This housing carries the output shaft of a handheld plastic welding extruder (20 N m peak, 2 kN of rearward thrust) and keeps grease round two gear stages. From its front face, on the shaft's axis, a split body grips it outside with a 38 mm bore to 25 mm, a 3.9 mm rib of 34.4 mm bore at 20 mm and a 4 mm pin each side at 16.5 mm; inside go a 25 x 32 x 4 seal, an NKX 17 bearing whose 30 mm head ends at 13.5 mm, and a 6003 ending at 40 mm, level with a sprung 608 on a countershaft 32 mm away, 72° up from the right. Gears 53.3 and 45.8 mm across turn on these two axes between 42 and 66 mm, a plate with four M4 screws and two 3 mm dowels closes the room at 67 mm, and the tool's shells clamp a 5 mm eye 42.5 mm below the axis at 56.5 mm; 3,000 a year.

Thrust decides the front end. The NKX bearing's head pushes on a shoulder 13.5 mm from the face, and the ring groove for the clamping rib starts at 20 mm. The 2 kN therefore crosses only 6.5 mm of neck, and the thin gear case sees none of it. The groove's wall bears on 205 mm², about 10 MPa. Under the groove 4 mm of wall remains.

At 3,000 a year I cast it in A380 in a metal mould, with draft of 1.5° outside and 3° in the gear room, and about 0.6 mm of stock where it is machined. The case follows the two wheels with walls of about 3 mm and steps out at 54.5 mm, where the second wheel needs room.

Pins take the torque: 20 N m on two pins at 19 mm radius is about 530 N each. The countershaft's seat is 8.2 mm deep, for a 7 mm bearing and 1.2 mm of wave washer. Screw and dowel bosses merge into the wall, so the core still draws out rearward.

CAD program (build123d, mm):

```python
"""Gear housing."""

import math
from build123d import *

DRAFT, CORE_DRAFT, CAST_FILLET, CAST_STOCK = 1.5, 3, 1, 0.6  # of the castings
STAGES = [(1, 52, 12, 0.35), (0.8, 56, 13, 0.35), (0.6, 80, 20, 0)]  # module, wheel's teeth, pinion's teeth, pinion's shift; from the screw to the motor
SLOW_ANGLE, MOTOR_DROP = 72, 12
NECK_X = 201
NECK_D = 38
NECK_L = 26
NECK_GROOVE_X = 221
NECK_GROOVE_W = 4
NECK_GROOVE_D = 34
THRUST_X = 205.5
OUTPUT_SEAL_D = 32
OUTPUT_SEAL_W = 4
NECK_PIN_X = 217.5
NECK_PIN_Y = 15.5
NECK_PIN_D = 4
CASE_X = 241
CASE_WALL = 3
CASE_STEP_X = 255.5
PLATE_X = 268
CASE_SCREWS, CASE_DOWELS = [(35, 12), (35, -20.5), (-35, -20.5), (-31.5, 38.5)], [(36, -12), (-36, -12)]
CASE_BOSS_D = 9
CASE_THREAD_L = 9.5
DOWEL_D = 3
DOWEL_DEPTH = 6
LUG_T, LUG_R, LUG_CUTTER = 5, 6, 6
BEARINGS = {"6003": (17, 35, 10, 22.8), "608": (8, 22, 7, 12.5), "626": (6, 19, 6, 10.2)}  # bore, outside, width, over the inner ring
NKX_D = 26
NKX_HEAD_D = 30
NKX_HEAD_L = 9
WAVE_H = 1.2
LEAD_IN = 0.5
SEAT_FIT = 0.01
SHELL_SCREWS = [(289.5, 49), (257.5, -42.5), (416, 55), (298, -103.5), (417, -165.5)]  # the first two pass through the gearbox's lugs
THRUST_SEAT = THRUST_X + NKX_HEAD_L - NECK_X  # from the neck's front
CENTRES = [module * (wheel + pinion) / 2 for module, wheel, pinion, _ in STAGES]
PITCHES = {3: 0.5, 4: 0.7, 5: 0.8, 6: 1, 8: 1.25, 10: 1.5}


def polar(radius, angle, about=(0, 0)):
    return about[0] + radius * math.cos(math.radians(angle)), about[1] + radius * math.sin(math.radians(angle))


def heading(a, b):
    return math.degrees(math.atan2(b[1] - a[1], b[0] - a[0]))


MOTOR_AT = (0, -MOTOR_DROP)
SLOW_AT = polar(CENTRES[0], SLOW_ANGLE)
SPAN = math.dist(MOTOR_AT, SLOW_AT)
FAST_AT = polar(CENTRES[2], heading(MOTOR_AT, SLOW_AT) + math.degrees(math.acos((CENTRES[2] ** 2 + SPAN**2 - CENTRES[1] ** 2) / (2 * CENTRES[2] * SPAN))), MOTOR_AT)
AXIAL = Plane.YZ.location


def half_section(*profile):
    """The sketch of a round piece, to be revolved about z; the profile's points are (diameter, z)."""
    return Face(Wire.make_polygon([(d / 2, 0, z) for d, z in profile]))


def turned(*profile):
    return Solid.revolve(half_section(*profile), 360, Axis.Z)


def rod(d, z0, z1, at=(0, 0)):
    return Solid.make_cylinder(d / 2, z1 - z0, Plane((*at, z0)))


def drill(d, z0, z1, *places):
    """Holes along z in the part that is being built."""
    add([rod(d, z0, z1, at) for at in places or [(0, 0)]], mode=Mode.SUBTRACT)


def drilled(d, depth, angle=140):
    """A blind hole that runs down from z = 0 and ends in the drill's point."""
    return turned((0, 0), (d, 0), (d, -depth), (0, -depth - d / 2 / math.tan(math.radians(angle / 2))))


def tapped(d, depth, angle=140):
    """A blind thread that runs down from z = 0, with its core hole three pitches deeper."""
    return rod(d, -depth, 0).fuse(drilled(d - PITCHES[d], depth + 3 * PITCHES[d], angle))


def reamed(d, depth):
    """A blind seat for a pin that runs down from z = 0, with its pilot hole a little deeper."""
    return rod(d, -depth, 0).fuse(drilled(d - 0.2, depth + 1))


def sink(hole, z, way, *places):
    """Copies of a hole in the part that is being built, from the level z toward +z (way 1) or -z (-1)."""
    add([Pos(*at, z) * Rot(90 + 90 * way, 0, 0) * hole for at in places or [(0, 0)]], mode=Mode.SUBTRACT)


def ring_groove(d, z0, z1, over=None):
    """A groove down to the diameter d in the part that is being built."""
    revolve(half_section((d, z0), (over or d + 8, z0), (over or d + 8, z1), (d, z1)), Axis.Z, mode=Mode.SUBTRACT)


def rims(piece, *sizes):
    """The circular edges of a piece at each (diameter, z)."""
    circles = piece.edges().filter_by(GeomType.CIRCLE)
    return [edge for edge in circles if any(abs(2 * edge.radius - d) < 0.002 and abs(edge.arc_center.Z - z) < 0.002 for d, z in sizes)]


def cross_rod(d, y0, y1, at, d1=None):
    """A cylinder or cone along y through the place x, z."""
    plane = Plane((at[0], y0, at[1]), z_dir=(0, y1 - y0, 0))
    return Solid.make_cone(d / 2, d1 / 2, abs(y1 - y0), plane) if d1 else Solid.make_cylinder(d / 2, abs(y1 - y0), plane)


def belt(*circles, z=0):
    """The face inside a taut line round circles (centre, radius), given anticlockwise."""
    pairs = list(zip(circles, circles[1:] + circles[:1]))
    normals = [heading(a, b) - math.degrees(math.acos((r - s) / math.dist(a, b))) for (a, r), (b, s) in pairs]
    edges = []
    for k, ((a, r), (b, s)) in enumerate(pairs):
        wrap = (normals[k] - normals[k - 1]) % 360
        edges.append(Edge.make_three_point_arc(*[(*polar(r, normals[k] - wrap * part, a), z) for part in (1, 0.5, 0)]))
        edges.append(Edge.make_line((*polar(r, normals[k], a), z), (*polar(s, normals[k], b), z)))
    return Face(Wire(edges))


def rectangle(x0, x1, y0, y1, radius=0, z=0):
    face = Face(Wire.make_polygon([(x0, y0, z), (x1, y0, z), (x1, y1, z), (x0, y1, z)]))
    return face.fillet_2d(radius, face.vertices()) if radius else face


def disc(d, at=(0, 0)):
    return Face(Wire.make_circle(d / 2, Plane((*at, 0))))


def rounded(outline, radius):
    """An outline with all its sharp corners rounded."""
    face = outline.face()
    edges = face.outer_wire().order_edges()
    sharp = [edge @ 0 for before, edge in zip(edges[-1:] + edges, edges) if (before % 1).get_angle(edge % 0) > 1]
    return face.fillet_2d(radius, [corner for corner in face.vertices() if any((Vector(corner) - at).length < 0.001 for at in sharp)])


def drafted(outline, z0, z1, angle=DRAFT, edge=CAST_FILLET):
    """A casting's wall or core: the outline at z0 narrows by the draft toward z1, where its edge is rounded."""
    body = Solid.extrude(Pos(0, 0, z0) * outline, (0, 0, z1 - z0))
    body = body.draft(body.faces().filter_by(Plane.XY, reverse=True), Plane((0, 0, z0), z_dir=(0, 0, z1 - z0)), angle)
    return body.fillet(edge, body.edges().filter_by_position(Axis.Z, z1 - 0.1, z1 + 0.1)) if edge else body


def feet(piece, *levels):
    """The edges at which bosses rise from a casting's faces on these levels."""
    faces = [face for face in piece.faces().filter_by(Plane.XY) if any(abs(face.center().Z - z) < 0.1 for z in levels)]
    return [edge for face in faces for wire in face.inner_wires() for edge in wire.edges()]


def wheel_room(stage):
    module, teeth, _, shift = STAGES[stage]
    return module * (teeth / 2 + 1 - shift) + 1


def case_outline(*stages, inset=0):
    """A joint face of the gearbox: round the four screws, the output wheel, and the wheels of the given stages."""
    right, low_right, low_left, top = ((at, CASE_BOSS_D / 2) for at in CASE_SCREWS)
    slow, fast = ([(at, wheel_room(stage) + CASE_WALL + 0.2)] * (stage in stages) for stage, at in ((1, SLOW_AT), (2, FAST_AT)))
    circles = [low_right, right, *(slow or fast), top, *fast, low_left, ((0, 0), wheel_room(0) + 2 * CASE_WALL)]
    return belt(*[(at, r - inset) for at, r in circles])


def wall_boss(*places):
    """A boss round one or two holes, with flanks that slope into the gearbox's wall."""
    middle = [sum(values) / len(places) for values in zip(*places)]
    foot = polar(2 * CASE_BOSS_D, heading((0, 0), middle), middle)
    return belt(*[(at, DOWEL_D if at in CASE_DOWELS else CASE_BOSS_D / 2 - 0.6) for at in places], (foot, 1.5 * CASE_BOSS_D))


def case_room(stage):
    """The outline of the hollow behind a joint face."""
    right, low_right, low_left, top = CASE_SCREWS
    bosses = [wall_boss(right), wall_boss(top), wall_boss(CASE_DOWELS[0], low_right), wall_boss(low_left, CASE_DOWELS[1])]
    return Face((case_outline(stage, inset=CASE_WALL) - bosses).face().outer_wire().offset_2d(-2).offset_2d(2))


def output_room(grow):
    return belt(((0, 0), wheel_room(0) + 0.5 + grow), (SLOW_AT, BEARINGS["608"][1] / 2 + 3.5 + grow))


def lug_outline(height, root):
    """An eye that the shells' bosses clamp between them, as it is cast."""
    half = LUG_T / 2 + 1.5 * CAST_STOCK
    return rectangle(-half, half, *sorted((root, height + math.copysign(LUG_R, height))))


def lug_cuts(height):
    """The ends of the cutter's pass along each flank of an eye."""
    out = math.copysign(1, height)
    return [[(side * (LUG_T + LUG_CUTTER) / 2, height + out * run) for run in (2 * LUG_R, 1 - LUG_R)] for side in (-1, 1)]


def finish_lug(at, station, z0, z1):
    add([Solid.extrude(belt(*[(end, LUG_CUTTER / 2) for end in ends], z=z0), (0, 0, z1 - z0)) for ends in lug_cuts(at[1])], mode=Mode.SUBTRACT)
    add(Pos(0, 0, -station) * AXIAL.inverse() * cross_rod(3.8, -LUG_T, LUG_T, at), mode=Mode.SUBTRACT)


def cored(d, z0, z1, at=(0, 0)):
    """The core pin for a hole that is bored to d."""
    return drafted(disc(d - 1.5 * CAST_STOCK, at), z0, z1, CORE_DRAFT)


def gear_housing_casting():
    floor, step, top, bosses = CASE_X - NECK_X, CASE_STEP_X - NECK_X, PLATE_X - NECK_X + CAST_STOCK, NECK_L + 2
    (_, main_d, main_w, _), (_, side_d, side_w, _) = BEARINGS["6003"], BEARINGS["608"]
    with BuildPart() as casting:
        add(drafted(rounded(case_outline(1) + lug_outline(SHELL_SCREWS[1][1], 0), 2), top, step - CASE_WALL))
        add(drafted(output_room(CASE_WALL), step - CASE_WALL, floor - CASE_WALL, edge=1.5))
        add(drafted(rounded(disc(main_d + 10) + disc(side_d + 7, SLOW_AT), 3), floor - CASE_WALL, bosses))
        add(drafted(disc(NECK_D + 2), bosses, -CAST_STOCK, 1))
        fillet(feet(casting, step - CASE_WALL, floor - CASE_WALL, bosses), CAST_FILLET)
        add([drafted(case_room(1), top, step, CORE_DRAFT), drafted(output_room(0), step, floor, CORE_DRAFT)], mode=Mode.SUBTRACT)
        add([cored(main_d, floor, floor - main_w + CAST_STOCK), cored(side_d, floor, floor - side_w - WAVE_H + CAST_STOCK, SLOW_AT)], mode=Mode.SUBTRACT)
        head, seat, waist, lip = THRUST_SEAT - CAST_STOCK, floor - main_w + CAST_STOCK, NECK_GROOVE_X - NECK_X + 2, OUTPUT_SEAL_W - CAST_STOCK
        mouth = [(0, -1), (OUTPUT_SEAL_D - 0.8, -1), (OUTPUT_SEAL_D - 1.2, lip), (NKX_HEAD_D, lip)]
        revolve(half_section(*mouth, (NKX_HEAD_D - 1, head), (NKX_D - 0.8, head), (NKX_D - 2, waist), (NKX_D - 0.8, seat), (0, seat)), Axis.Z, mode=Mode.SUBTRACT)
    return casting.part


floor, face, groove = CASE_X - NECK_X, PLATE_X - NECK_X, NECK_GROOVE_X - NECK_X
(_, main_d, main_w, _), (_, side_d, side_w, _) = BEARINGS["6003"], BEARINGS["608"]
with BuildPart() as housing:
    add(gear_housing_casting())
    split(bisect_by=Plane.XY)
    split(bisect_by=Plane.XY.offset(face), keep=Keep.BOTTOM)
    ring_groove(NECK_D, 0, NECK_L)
    chamfer(rims(housing, (NECK_D, 0)), LEAD_IN)
    ring_groove(NECK_GROOVE_D, groove, groove + NECK_GROOVE_W)
    drill(OUTPUT_SEAL_D, 0, OUTPUT_SEAL_W)  # G 25 x 32 x 4
    drill(NKX_HEAD_D + 0.5, 0, THRUST_SEAT)
    drill(NKX_D - SEAT_FIT, 0, floor)  # NKX 17
    drill(main_d - SEAT_FIT, floor - main_w, floor)  # 6003
    drill(side_d, floor - side_w - WAVE_H, floor, SLOW_AT)  # 608, H7: it floats against its wave washer
    chamfer(rims(housing, (OUTPUT_SEAL_D, 0), (NKX_D - SEAT_FIT, THRUST_SEAT), (main_d - SEAT_FIT, floor), (side_d, floor)), LEAD_IN)
    sink(tapped(4, CASE_THREAD_L), face, -1, *CASE_SCREWS)
    sink(reamed(DOWEL_D, DOWEL_DEPTH), face, -1, *CASE_DOWELS)
    finish_lug(SHELL_SCREWS[1], NECK_X, CASE_STEP_X - NECK_X - CASE_WALL - 0.5, face)
    add([Location((0, 0, NECK_PIN_X - NECK_X), (0, side * 90, 0)) * Pos(0, 0, NECK_D / 2) * reamed(NECK_PIN_D, NECK_D / 2 - NECK_PIN_Y) for side in (-1, 1)], mode=Mode.SUBTRACT)

result = housing.part
```
